This is one half of a pair of doors on a cylindrical robot, skin radius 225 mm. The pair meets in the middle of the front. We need 2,000 a year, and the same piece should serve left and right.

Datum: the body's axis; angles in plan from the robot's right, so the front is at 90 degrees. The opening is 379 mm high and its jamb is at 47 degrees. A foam strip, squeezed to about 2 mm, goes on each meeting edge.

A crank and a link carry the leaf, each with an arm at the top and one at the bottom. Their pins, 6 mm in flanged bushes of 8 mm outside and 4 mm length, are at (125, 166) and (19, 207). The arms' inner faces lie 13 mm from the opening's edges. A fixed panel stands behind at radius 196; from about x = 122 out to the jamb it is flat, at y = 153.

A guest may push the shut leaf with 150 N.

Both ends of the leaf are carried alike, so I make it symmetrical about its half height. Turned over, it becomes the other door, and one mould serves both.

The skin is 3 mm ABS from 47.7 to 89.5 degrees, 374 mm high, which leaves 2.5 mm at top and bottom and room for the foam in the middle. Two 4 mm shelves carry the pins on ears of 9 mm radius. The ears reach in to radius 199, clear of the panel's arc by almost 3 mm, and the crank pin's ear reaches back to y = 157, 4 mm clear of the flat.

At the pins the shelves lie 14.9 mm from the opening's edges. With 1 mm bush flanges, that lets a leaf come out of the mould up to 1.8 mm long or short. Two upright ribs, 1.8 mm thick at the skin, 1.6 mm at their edge and 6 mm deep, run from shelf to shelf against the 150 N push; the deflection is to be tested.

The mould opens along the leaf's own middle, at 68.6 degrees. The pin holes lie across that, so they are reamed to 8 mm afterwards, which also brings top and bottom into line.

The model, in build123d:

```python
"""Lower leaf."""

import math
from functools import cache
from build123d import *

BODY_R = 225
WALL = 3  # all large mouldings
INNER_R = BODY_R - WALL
HEIGHT = 1050
DRAFT = 0.012  # slope of the shelves' faces
RING_Z = (272, 298)
BAND_MID = 690
BAND_H = 26
CRANK_PIN = (125, 166)
LINK_PIN = (19, 207)
ARM_T = 5
ARM_DEPTH = 8
PIN_SEAT = 8
LEAF_ANGLES, LEAF_GAP = (47.7, 89.5), 2.5
SHELF_T, SHELF_R, EAR_R, LEAF_RIB_X = 4, 213, 9, 45
SHELF_DEPTH = ARM_DEPTH + ARM_T + 1.6
LOWER_OPENING = BAND_MID - BAND_H / 2 - RING_Z[1]
FROM_CORNER = (Align.MIN, Align.MIN)
LEAF_MIDDLE = sum(LEAF_ANGLES) / 2


def polar(r, angle, about=(0, 0)):
    return about[0] + r * math.cos(math.radians(angle)), about[1] + r * math.sin(math.radians(angle))


def heading(a, b):
    return math.degrees(math.atan2(b[1] - a[1], b[0] - a[0]))


def local(point, origin, angle):
    """A plan point as seen from a piece that lies at origin, turned by angle."""
    return polar(math.dist(point, origin), heading(origin, point) - angle)


LEAF_PINS = [local(pin, (0, 0), LEAF_MIDDLE - 90) for pin in (CRANK_PIN, LINK_PIN)]


def arc_wall(radii, heights, angles):
    """A piece of tube about z."""
    with BuildPart() as wall:
        with BuildSketch(Plane.XZ.rotated((0, 0, angles[0]))):
            with Locations((radii[0], heights[0])):
                Rectangle(radii[1] - radii[0], heights[1] - heights[0], align=FROM_CORNER)
        revolve(axis=Axis.Z, revolution_arc=angles[1] - angles[0])
    return wall.part


def upright_rib(across, pull, heights, radius):
    """A thin upright rib on a cover's wall that reaches in to a radius, drafted along the pull."""
    tip = math.sqrt(radius**2 - across**2)
    with BuildPart() as rib:
        with BuildSketch(Plane((0, 0, heights[0]), polar(1, pull), (0, 0, 1))):
            with Locations((tip, across)):
                Trapezoid(2.4, 24, 89, rotation=90, align=(Align.CENTER, Align.MAX))
        extrude(amount=heights[1] - heights[0])
        Cylinder(INNER_R + 1, 2 * HEIGHT, mode=Mode.INTERSECT)
    return rib.part


def leaf_moulding(opening):
    """A door leaf about the body's axis, its middle toward +y and z = 0 at half its height. Turned over, it is the left one."""
    turn, edge = 90 - LEAF_MIDDLE, opening / 2
    shelf = edge - SHELF_DEPTH - SHELF_T / 2
    with BuildPart() as door:
        with BuildSketch():
            add(arc_wall((SHELF_R, INNER_R + 1), (-1, 0), (LEAF_ANGLES[0] + turn + 4.5, LEAF_ANGLES[1] + turn - 3)).faces().sort_by(Axis.Z)[-1])
            for x, y in LEAF_PINS:
                with Locations((x, y)):
                    Circle(EAR_R)
                    Polygon((-EAR_R, 0), (EAR_R, 0), (EAR_R + 2, 25), (-EAR_R - 2, 25), align=None)
            Circle(INNER_R + 1, mode=Mode.INTERSECT)
        extrude(amount=edge, both=True)
        with BuildSketch(Plane.YZ):  # two drafted shelves carry the pins
            with Locations((BODY_R, shelf), (BODY_R, -shelf)):
                Trapezoid(SHELF_T, 45, 90 - math.degrees(DRAFT), rotation=90, align=(Align.CENTER, Align.MIN))
        extrude(amount=BODY_R, both=True, mode=Mode.INTERSECT)
        add(arc_wall((INNER_R, BODY_R), (LEAF_GAP - edge, edge - LEAF_GAP), [a + turn for a in LEAF_ANGLES]))
        for x in (LEAF_RIB_X, -LEAF_RIB_X):
            add(upright_rib(x, 90, (-shelf, shelf), SHELF_R + 3))
    return door.part


def leaf(opening):
    with BuildPart() as door:
        add(leaf_moulding(opening))
        with Locations(*LEAF_PINS):
            Hole(PIN_SEAT / 2)
    return door.part


@cache
def make_lower_leaf():
    return leaf(LOWER_OPENING)


result = make_lower_leaf()
```
